- Job: left wall of the rear frame of a 7 kg model loader. It ties the cross members together and stops the rocking rear axle.
- Datum: ground midway between the axles; x forward, z up, y left. Sizes in mm.
- Cross members end at y 33, with M3 threads at (x, z): (-9, 42), (-9, 99), (-40, 44), (-40, 64), (-88, 48), (-88, 66), (-144, 48), (-144, 66), (-207, 64), (-207, 71), (-125, 99).
- Trim is held by M2 screws at (-19, 57), (-19, 89), (-88, 120), (-152, 106), (-205, 85), (-184, 85).
- The axle tube, 16 in diameter, crosses at x -116, z 55. It rocks about a lengthwise axis at y 0, z 55 and must stop at 8°.
- The rocking tyre comes in to y 37.5.
- The tail carries 1.2 kg; allow 5 g jolts.
- Outdoors, gritty. 5 a year.

Everything here lies in one plane, so a flat plate does the job. I laser-cut it from 2 mm mild steel, then tap, tumble and paint it. Two millimetres gives the M2 trim screws five turns of thread and leaves 2.5 mm to the rocking tyre.

Eleven 3.4 mm holes take the frame screws. The axle passes through an open notch, 20 mm wide for the 16 mm tube. At the plate's outer face, y 35, the tube's top rises to 55 + 35 tan 8° + 8 / cos 8° = 68 mm, so the notch ends there and is the stop.

The top edge rises locally to 124 mm to hold the trim screw at z 120, and falls to 90 mm at the tail. Over the notch the plate is only 112 - 68 = 44 mm deep. There half the jolted tail load, 30 N about 110 mm further back, gives about 5 MPa, which is little for mild steel.

The model, in FreeCAD:

```python
"""Left side plate. x and z count from the machine's datum; y counts from the plate's own middle, which stands at y 34 in the machine."""

import FreeCAD as App
import Part
from FreeCAD import Vector
from math import cos, radians, sin, tan

AXLE_X, AXLE_Z = 116, 55
TUBE_D = 16
ROCK = 8
FRAME_HALF, SIDE_T, FRAME_FRONT, FRAME_TOP, FRAME_BOTTOM = 33, 2, -4, 112, 34
SIDE_OUT = FRAME_HALF + SIDE_T
BULKHEAD_T = 10
BEAM_X = -125
TAIL_FRONT = -212
TAIL_TOP = 90
TRUNNION_OFFSET = 28
TRUNNION_BOTTOM = 38
TRAY_T = 2
TRUNNION_X = [-AXLE_X + TRUNNION_OFFSET, -AXLE_X - TRUNNION_OFFSET]
POST_X = [FRAME_FRONT - BULKHEAD_T / 2, BEAM_X]
BULKHEAD_SCREWS = [(POST_X[0], z) for z in (42, 99)]
TRANSFER_SCREWS = [(-40, z) for z in (44, 64)]
TRUNNION_SCREW_Z = (48, 66)
TAIL_SCREWS = [(TAIL_FRONT + 5, z) for z in (64, 71)]
BEAM_SCREW = (BEAM_X, FRAME_TOP - 13)
SIDE_SCREWS = [*BULKHEAD_SCREWS, *TRANSFER_SCREWS, *[(x, z) for x in TRUNNION_X for z in TRUNNION_SCREW_Z], *TAIL_SCREWS, BEAM_SCREW]
BOX_SCREWS = [(-19, 57), (-19, 89)]
GUARD_SCREWS, GRILLE_SCREWS = [(-88, 120), (-152, 106)], [(-205, 85), (-184, 85)]
LEFT = Vector(0, 1, 0)


def outline(y, *corners):
    """A face at y through corners (x, z, radius), each of them rounded."""
    points, ends, edges = [Vector(x, y, z) for x, z, radius in corners], [], []
    for k, (x, z, radius) in enumerate(corners):
        here = points[k]
        back = (points[k - 1] - here).normalize()
        on = (points[(k + 1) % len(points)] - here).normalize()
        half = back.getAngle(on) / 2
        run = radius / tan(half)
        middle = here + (back + on).normalize() * (radius / sin(half) - radius)
        ends.append((here + back * run, middle, here + on * run))
    for k, (start, middle, end) in enumerate(ends):
        edges.append(Part.Arc(start, middle, end).toShape())
        following = ends[(k + 1) % len(ends)][0]
        if (following - end).Length > 1e-6:
            edges.append(Part.makeLine(end, following))
    return Part.Face(Part.Wire(edges))


def drills(centres, d):
    return [Part.makeCylinder(d / 2, 2 * SIDE_T, Vector(x, -SIDE_T, z), LEFT) for x, z in centres]


notch = AXLE_Z + SIDE_OUT * tan(radians(ROCK)) + TUBE_D / 2 / cos(radians(ROCK))
shape = outline(-SIDE_T / 2,
                (FRAME_FRONT, FRAME_BOTTOM, 1), (FRAME_FRONT, FRAME_TOP + TRAY_T, 1), (-72, FRAME_TOP + TRAY_T, 4), (-80, 124, 3), (-96, 124, 3), (-104, FRAME_TOP, 4), (-154, FRAME_TOP, 6), (-174, TAIL_TOP, 6),
                (TAIL_FRONT, TAIL_TOP, 1), (TAIL_FRONT, 56, 4), (-192, TRUNNION_BOTTOM, 6), (-AXLE_X - 10, TRUNNION_BOTTOM, 2), (-AXLE_X - 10, notch, 9), (-AXLE_X + 10, notch, 9), (-AXLE_X + 10, TRUNNION_BOTTOM, 2),
                (-60, TRUNNION_BOTTOM, 10), (-50, FRAME_BOTTOM, 10))

plate = shape.extrude(LEFT * SIDE_T)
result = plate.cut(drills(SIDE_SCREWS, 3.4) + drills(BOX_SCREWS + GUARD_SCREWS + GRILLE_SCREWS, 2))
Part.show(result)
```
